Please close the cable openings in the back of a hollow steel beam. There are three on each machine, so 600 covers a year.

Each opening is 100 wide and 130 high with 25 mm corners, in a flat 8 mm wall. About its centre the wall has M4 threads at ±59 across and ±74 up. Cables fork just inside, so nothing may reach inward past the wall. Welded ribs stand on the wall 81 mm to each side of the centre at some openings, and the cover must lift straight off between them.

The cover keeps cutting dust and the odd spark away from cable sheaths. It sees no load and no pressure, and is opened only when a cable is replaced.

With no load to carry, the cover only has to lap the opening and lie flat. I use 2 mm DC01 sheet, laser-cut and painted like the beam. Steel stops sparks that would mark a plastic cap.

It is 136 × 166, which laps the opening by 18 all round. The screws then sit in the middle of that lap, 9 from the opening and 9 from the cover's edge. Its sides end 68 from the centre, so it clears the ribs by 13 and comes straight off.

Four 4.5 mm holes take M4 screws with some freedom for position. The sheet lies wholly outside the wall, with no fold or lip to chafe the cables. Corners have a radius of 6.

The part in CadQuery (millimetres):

```python
"""Hand hole cover."""

import cadquery as cq

BOTH = (-1, 1)
CLEAR = {3: 3.4, 4: 4.5, 5: 5.5, 6: 6.6, 8: 9, 10: 11, 12: 13.5}
HAND_HOLE = (100, 130)
HAND_LAP = 18
HAND_COVER_T = 2
HAND_SCREWS = [(a * (HAND_HOLE[0] + HAND_LAP) / 2, b * (HAND_HOLE[1] + HAND_LAP) / 2) for a in BOTH for b in BOTH]

cover = (
    cq.Workplane("XY")
    .rect(*[side + 2 * HAND_LAP for side in HAND_HOLE])
    .extrude(HAND_COVER_T)
    .edges("|Z")
    .fillet(6)
)
cover = cover.cut(
    cq.Workplane("XY").pushPoints(HAND_SCREWS).circle(CLEAR[4] / 2).extrude(HAND_COVER_T)
)

result = cover
```
